A low laser scanner looks out through a slot in the battery door of our AGV. Splashes and glare from the floor disturb its beam. We want a ledge behind the slot's lower edge, one piece on each side of the scanner.

Datum: the door's inner face, the vehicle's centreline and the slot's lower edge. The slot is 18 mm high and runs 140 mm to each side; within 90 mm of the centreline its edge stands 2 mm higher. The beam lies 9 mm above the lower edge. The scanner's round head is 72 mm across at most, with its axis 45.5 mm behind the door. The door ends 30 mm below the slot.

No fixing may show on the door's brushed face. The piece swings with the door and carries no load. The door opens outward on an upright hinge, whose axis stands 156 mm to one side of the centreline and 8.5 mm behind the door's inner face. 120 a year.

This is an angle in 1.5 mm aluminium 5052, laser-cut and bent once. It carries nothing, so light sheet is enough.

The ledge is 50 mm deep, so it reaches just past the scanner's axis and lies under the beam on its way out. Its top is level with the slot's lower edge at the slot's ends, 9 mm below the beam. At 102 mm long and centred 91 mm from the middle, it runs from 40 to 142 mm: past the end of the slot, and clear of the head's 36 mm radius. As the door opens, the piece on the hinge side comes closer: its inner corner swings 123.2 mm from the hinge, and the scanner's axis lies 160.3 mm from it. That leaves 37.1 mm, 1.1 mm clear of the head, so a jig sets this piece when it is glued.

A 16 mm leg points down behind the door, inside the 30 mm available. It is glued, since no screw may show. The piece is powder-coated matt black against glare, with the glued face masked so that the adhesive grips bare metal.

The model, in build123d:

```python
"""Door baffle. x = 0 is the piece's own middle, 91 mm from the vehicle's centreline; y = 0 is the door's inner face, z = 0 the slot's lower edge."""

from functools import cache
from math import radians, tan
from build123d import *

SKIN = 1.5  # thickness of the sheet
DOOR_BAFFLE = (102, 50)
BAFFLE_LEG = 16


def across(axis, at):
    return {"x": Plane.YZ.offset(at), "y": Plane.XZ.offset(-at), "z": Plane.XY.offset(at)}[axis]


def pull(sketch, axis, span, mode=Mode.ADD):
    """Extrudes a sketch along an axis, or along a plane's normal, over a span."""
    plane = axis.offset(span[0]) if isinstance(axis, Plane) else across(axis, span[0])
    way = axis.z_dir if isinstance(axis, Plane) else Vector(*(float(axis == k) for k in "xyz"))
    extrude(plane * sketch, amount=span[1] - span[0], dir=way, mode=mode)


def rounded(points, radii):
    """Draws a line through the points into the open BuildLine, with a radius at each corner."""
    points = [Vector(*p[:2]) for p in points]
    here = points[0]
    for before, corner, after, radius in zip(points, points[1:], points[2:], radii):
        a, b = (before - corner).normalized(), (after - corner).normalized()
        reach = radius / tan(radians(a.get_angle(b)) / 2)
        if (corner + a * reach - here).length > 1e-6:
            Line(here, corner + a * reach)
        here = corner + b * reach
        if radius:
            TangentArc(corner + a * reach, here, tangent=-a)
    if (points[-1] - here).length > 1e-6:
        Line(here, points[-1])


def outline(points):
    """A face from corners (u, v) or (u, v, radius)."""
    start = [(a + b) / 2 for a, b in zip(points[0][:2], points[-1][:2])]
    with BuildSketch(mode=Mode.PRIVATE) as sketch:
        with BuildLine() as line:
            rounded([start, *points, start], [p[2] if len(p) > 2 else 0 for p in points])
        make_face(line.edges())
    return sketch.sketch


def prism(axis, points, span, mode=Mode.ADD):
    pull(outline(points), axis, span, mode)


def fold(axis, points, t, span, radii=None):
    """Bent sheet: the points run along one face, the metal lies t to their left, radii are inside radii."""
    points = [Vector(*p) for p in points]
    ways = [(b - a).normalized() for a, b in zip(points, points[1:])]
    lefts = [Vector(-w.Y, w.X) for w in ways]
    mitres = [lefts[0], *((a + b) / (1 + a.dot(b)) for a, b in zip(lefts, lefts[1:])), lefts[-1]]
    backs = [p + m * t for p, m in zip(points, mitres)]
    outer = [a.cross(b).Z * t > 0 for a, b in zip(ways, ways[1:])]
    radii = radii or [abs(t)] * len(outer)
    face = [0, *(r + abs(t) * o for r, o in zip(radii, outer)), 0]
    back = [0, *(r + abs(t) * (not o) for r, o in zip(radii, outer)), 0]
    prism(axis, [*((p.X, p.Y, r) for p, r in zip(points, face)), *((p.X, p.Y, r) for p, r in zip(backs[::-1], back[::-1]))], span)


def slot_baffle(long, deep):
    """A matt black ledge behind the lower edge of an open scanner slot: it keeps splashes and the floor's glare off the beam."""
    with BuildPart() as baffle:
        fold("x", [(0, -BAFFLE_LEG), (0, 0), (deep, 0)], -SKIN, (-long / 2, long / 2))
    return baffle.part


@cache
def make_door_baffle():
    return slot_baffle(*DOOR_BAFFLE)


result = make_door_baffle()
```
